Background: a track carriage hangs round the outside of fixed covers. Its load passes under the cover's edge through a 31.75 mm steel plate, and this part stiffens that plate from below.

Datum: underside of the plate; x is measured from the track's centre.

1. Runner block under the plate, centred at x = 225, outer edge at 285. It pushes up with as much as 32 kN.
2. On top of the plate a rib ends at x = 460 and a gusset starts at 497. Between them the cover's edge leaves no room above.
3. The plate ends at x = 610.
4. Beam joints pass below: a corner at x = 365, 79 mm down. Stud nuts at x = 350 to 390 have their tops 120 mm down.
5. The carriage is a painted weldment and gets wet.
6. Quantity: 80 a year.

The weak place is the gap between rib and gusset. At the gusset's edge the block's force bends the plate with 32 kN × 272 mm = 8.7 kNm. A 200 mm strip of the plate alone would see 6 × 8.7 million / (200 × 31.75²) = 259 MPa, past the yield of S235.

So the keel is deepest there: 115 mm from x = 420 to 520, in 38.1 mm plate. Even taken alone it sees 8.7 million / (38.1 × 115² / 6) = 104 MPa.

It starts at x = 325, 40 mm clear of the block, and runs to 602, so that it overlaps both rib and gusset. The inner end slopes up from 115 to 25 mm and clears the beam joint's corner by about 12 mm. The outer end slopes to 40 mm, where the moment is handed to the gusset. It is plasma-cut S235, welded on and painted with the carriage; nothing on it needs machining.

CAD program (build123d, mm):

```python
"""Saddle keel, drawn lying flat: y = 0 is the plate's underside, y points up and z runs through the thickness."""

from build123d import *

X, Y, Z = Vector(1, 0, 0), Vector(0, 1, 0), Vector(0, 0, 1)


def across(axis, level):
    """A sketch plane square to an axis; its coordinates are the other two, in order."""
    return Plane.YZ.offset(level) if axis is X else Plane.XZ.offset(-level) if axis is Y else Plane.XY.offset(level)


def outline(points, r=0):
    face = Face(Wire.make_polygon([(*p, 0) for p in points]))
    face = face if face.normal_at().Z > 0 else Face(Wire.make_polygon([(*p, 0) for p in points[::-1]]))
    return face.fillet_2d(r, face.vertices()) if r else face


def prism(face, axis, span, mode=Mode.ADD):
    extrude(across(axis, span[0]) * face, span[1] - span[0], dir=axis, mode=mode)


DECK_X = 610
RIB_T = 38.1
KEEL_H = 115
KEEL_FROM = 325

with BuildPart() as p:
    prism(outline([(KEEL_FROM, 0), (KEEL_FROM, -25), (420, -KEEL_H), (520, -KEEL_H), (DECK_X - 8, -40), (DECK_X - 8, 0)], 3), Z, (0, RIB_T))

result = p.part
```
